Background: in a drone's direct-drive motor the propeller's hub is screwed to the rotor's cap, so drive torque doesn't pass through the shaft. The shaft keeps the cap true in the bearings and holds the rotor down against lift.

Heights from the lower bearing's bottom face:
- bearings with 15 mm bores, from 0 to 9 and 39 to 48; they must slide on from below, with the cap already fitted, and their inner rings are bonded to the shaft with retaining compound
- wave washer round the shaft, from 48 to 49.5, which pushes the upper inner ring and the cap apart with 60 N
- rotor cap, bore 15 mm H6, from 49.5 to 64.5
- propeller hub, bore 20 mm, standing on the cap's top and to be centred by the shaft
- the mount leaves a 25 mm hole below the lower bearing

Lift is 284 N upward at full power, at up to about 3,000 rpm. The motor is open to rain and spray. Quantity: 80,000 a year.

Lift tries to pull the rotor off its bearings, so both ends of the shaft hold by shape. A 19.94 mm head lies on the cap and takes the lift from it. It also centres the propeller. At the bottom a circlip bears under the lower bearing. Its groove, 14.3 mm across, leaves a shoulder of 15.6 mm², so the lift and the wave washer's push, 344 N together, give 22 MPa.

The head makes cold heading the natural process: turning from bar would cut a 20 mm blank down to 15 mm along most of its 71.5 mm. Stainless 420 resists the wet and can be hardened, after which the seats are ground.

There are two diameters. The journal is 14.98 mm, so that the bearings' inner rings slide on. Retaining compound fills the gap, as a loose ring would creep round the turning shaft and wear it. The upper 14 mm is 15.04 mm and is a press fit in the cap, which keeps it from rocking. The step lies 1 mm inside the cap's bore, clear of the bearings.

The model, in FreeCAD:

```python
"""Motor shaft, head up. The lower bearing's bottom face, the brief's zero, lies at z = 22."""

import FreeCAD as App
import Part
from FreeCAD import Vector


SHAFT_D = 15
BEARING_W = 9
BEARING_Z = (22, 61)  # the bearings' bottom faces
HUB_TOP = BEARING_Z[1] + BEARING_W
JOURNAL_D = SHAFT_D - 0.02
PRELOAD_WASHER = (15.3, 20.3, 1.5)  # as fitted
BELL_HUB = HUB_TOP + PRELOAD_WASHER[2]
CAP_TOP = 86.5
SHAFT_END, SHAFT_HEAD_D, SHAFT_HEAD_H, SHAFT_PRESS = 19, 20, 4, 0.04  # the head centres the propeller
CIRCLIP_GROOVE, CIRCLIP_SLOT = 14.3, 1.1  # DIN 471 15 x 1


def turned(profile):
    """Revolves (radius, z) about Z."""
    points = [Vector(r, 0, z) for r, z in profile]
    face = Part.Face(Part.makePolygon(points + points[:1]))
    return face.revolve(Vector(0, 0, 0), Vector(0, 0, 1), 360)


radius, tight, head = JOURNAL_D / 2, (SHAFT_D + SHAFT_PRESS) / 2, SHAFT_HEAD_D / 2 - 0.03
shaft = turned([
    (0, SHAFT_END), (radius - 0.5, SHAFT_END), (radius, SHAFT_END + 0.5),
    (radius, BEARING_Z[0] - CIRCLIP_SLOT), (CIRCLIP_GROOVE / 2, BEARING_Z[0] - CIRCLIP_SLOT),
    (CIRCLIP_GROOVE / 2, BEARING_Z[0]), (radius, BEARING_Z[0]),
    (radius, BELL_HUB + 1), (tight, BELL_HUB + 1), (tight, CAP_TOP),
    (head, CAP_TOP), (head, CAP_TOP + SHAFT_HEAD_H - 0.6), (head - 0.6, CAP_TOP + SHAFT_HEAD_H), (0, CAP_TOP + SHAFT_HEAD_H),
])

result = shaft
Part.show(result)
```
